- Locks the swing of a monitor arm straight ahead for transport, and lets the lock find its place by itself.
- Datum: the vertical swing axis.
- Above: the arm's round root, 52 mm across with a 2 mm edge chamfer, solid for 26 mm upward. The part turns with it.
- Below: a fixed block, 7 mm under the root, with a sprung index plunger 45 mm from the axis. Its pin is 10 mm, pushes upward and is rated 1,200 N.
- The arm swings 90° each way from the locked position. The released pin must never come out beside the part.
- An upright face of the block stands 60 mm from the axis.
- Lock torque: 1,200 N x 45 mm = 54 N m.
- 150 a year, wiped with disinfectant.

A sprung pin slides along the underside until it drops in, so the surface has to be hard. Wear steel of 450 HB is bought as plate and laser cut, with no heat treatment afterwards.

The plate is 6 mm thick, which leaves 1 mm over the block. It spans 210°, or 105° each side of the slot. At the end of the swing the pin's centre is still 45 x sin 15° = 11.6 mm inside the edge, more than its 5 mm radius. The outer radius of 58 mm clears the upright face by 2 mm.

The slot is 10.5 mm wide across the swing, for little play, and 13.5 mm long toward the axis, so errors of radius do not stop the pin. Two countersunk M8 screws, 30 mm apart, hold the plate to the root. The lock torque puts 54 / 0.03 = 1,800 N of shear on each, or 1,900 N with its share of the pin's push, and their heads lie flush, well inside the pin's path.

The model, in build123d:

```python
"""Swing sector. Under the monitor arm's root. It covers the lock through the whole swing, so that the pin rides on it until it finds the slot."""

import math
from build123d import *

STOP_T = 6
LOCK_HOLE = 10.5
LOCK_SLOT = 13.5
SWING_LOCK_R = 45
SECTOR_R = 58
SECTOR_ANGLE = 210
SECTOR_PITCH = 30
BARREL_D = 52
CLEAR = {3: 3.4, 4: 4.5, 5: 5.5, 6: 6.6, 8: 9}
DOWN = (Align.CENTER, Align.CENTER, Align.MAX)
X, Y, Z = Vector(1, 0, 0), Vector(0, 1, 0), Vector(0, 0, 1)
SIDES = (-1, 1)


def sin(angle):
    return math.sin(math.radians(angle))


def cos(angle):
    return math.cos(math.radians(angle))


def at(x, y, z, out=Z):
    """A place on a face whose outside looks along out."""
    return Plane((x, y, z), x_dir=Y if abs(out.X) > 0.9 else X, z_dir=out).location


def drill(d, depth):
    Cylinder(d / 2, depth, align=DOWN, mode=Mode.SUBTRACT)


def sink(m, depth, under=0):
    """A clearance hole for an ISO 10642 head, which lies flush or so far under the face."""
    drill(CLEAR[m], depth)
    Cone(CLEAR[m] / 2, 1.12 * m + under, 1.12 * m + under - CLEAR[m] / 2, align=DOWN, mode=Mode.SUBTRACT)


def corners(sketch, test):
    return [v for v in sketch.vertices() if test(v)]


SECTOR_SCREWS = [(side * SECTOR_PITCH / 2, 0) for side in SIDES]

with BuildPart() as sector:
    with BuildSketch() as flat:
        Circle(SECTOR_R)
        Polygon((0, 0), *[(2 * SECTOR_R * sin(a), -2 * SECTOR_R * cos(a)) for a in (SECTOR_ANGLE / 2, 180, -SECTOR_ANGLE / 2)], align=None,
                mode=Mode.SUBTRACT)
        Circle(BARREL_D / 2)
        fillet(corners(flat, lambda v: v.Y > 1), 6)
        with Locations((0, -SWING_LOCK_R)):
            SlotOverall(LOCK_SLOT, LOCK_HOLE, rotation=90, mode=Mode.SUBTRACT)
    extrude(amount=STOP_T)
    with Locations(*[at(x, y, 0, -Z) for x, y in SECTOR_SCREWS]):
        sink(8, STOP_T)

result = sector.part
```
